A bench instrument's keypad foil needs a stiff backing that also carries the boards behind it. Positions are (u, v) from the middle of the panel's lower edge, v up its 45 degree slope.

- Housing: a recess of 229 x 131 mm, 1.8 mm deep, with 3.4 mm holes at (±109, 20 and 110).
- Foil: 0.3 mm thick, bonded on the front, flush with the housing.
- Window: 140 x 44 x 1.5 mm, bonded behind the foil, centred at (0, 88).
- Keys: 23, at least 11.5 mm across, pressed with up to 3 N; switch plungers of 3.5 mm come through. They lie at (62, 76.5 and 91; 13, 28, 43 and 58), (−92.5 and −78; 13 and 58), (42; 16, 43 and 58), and four 14.5 mm from (−19.5, 28).
- M3 standoffs: (−85, 35), (−19.5, 28), (24, 35), (69.25, 20.5), (83.75, 50.5), (±80; 69 and 107).

Yearly need: 1,500.

Everything here is a flat outline with holes, so the plate is laser-cut from aluminium 5052 sheet and needs no tool. The sheet is 1.5 mm thick: with the 0.3 mm foil it fills the 1.8 mm recess, and it lies level with the window.

The outline is 228 x 130 mm, half a millimetre clear all round. The window's opening is 140.6 x 44.6 mm, 0.3 mm clear a side.

Each key gets a 9.5 mm hole. That clears the 3.5 mm plunger by 3 mm, yet leaves a 1 mm rim under the edge of an 11.5 mm key, so the foil is borne between the keys. The narrowest web, between the top row and the window, is still almost 3 mm.

Studs and standoffs are pressed into 3 mm and 4.2 mm holes. No screw head then lies under the foil, and the force on a key returns from the board through its standoffs to the plate.

CAD program (OpenSCAD, mm):

```openscad
// Panel plate.

$fn = 96;

PANEL_W = 228;
PANEL_H = 130;
PLATE_T = 1.5;
LCD_V = 88;
LCD_W = 134;
LCD_H = 38;
PANE_LAP = 3;
KEY_U = 14.5;
KEY_V = 15;
ROW_V = 13;
ARROW = [-19.5, 28];
START = [42, 16];
DIGITS_U = 62;
EDIT_U = -92.5;
SQUARE_KEYS = concat(
    [for (j = [0:3], i = [0:2]) [DIGITS_U + i * KEY_U, ROW_V + j * KEY_V]],
    [for (j = [0, 3], i = [0:1]) [EDIT_U + i * KEY_U, ROW_V + j * KEY_V]]
);
WIDE_KEYS = [for (j = [2, 3]) [START[0], ROW_V + j * KEY_V]];
ARROW_KEYS = [for (d = [[-1, 0], [1, 0], [0, -1], [0, 1]]) ARROW + d * KEY_U];
SMALL_KEYS = concat(SQUARE_KEYS, WIDE_KEYS, ARROW_KEYS);
PANEL_STUDS = [for (u = [-109, 109], v = [20, 110]) [u, v]];
CONTROL_POSTS = [
    [-85, 35],
    ARROW,
    [24, 35],
    [DIGITS_U + KEY_U / 2, ROW_V + KEY_V / 2],
    [DIGITS_U + 1.5 * KEY_U, ROW_V + 2.5 * KEY_V]
];
LCD_POSTS = [for (u = [-80, 80], v = [-19, 19]) [u, LCD_V + v]];

module rounded_rectangle(w, h, r) {
    offset(r = r)
        square([w - 2 * r, h - 2 * r], center = true);
}

module holes(places, d) {
    for (p = places)
        translate(p)
            circle(d = d);
}

module plate() {
    linear_extrude(height = PLATE_T)
        difference() {
            translate([0, PANEL_H / 2])
                rounded_rectangle(PANEL_W, PANEL_H, 1);
            translate([0, LCD_V])
                rounded_rectangle(LCD_W + 2 * PANE_LAP + 0.6, LCD_H + 2 * PANE_LAP + 0.6, 1);
            holes(concat(SMALL_KEYS, [START]), 9.5);
            holes(concat(CONTROL_POSTS, LCD_POSTS), 4.2);
            holes(PANEL_STUDS, 3);
        }
}

plate();
```
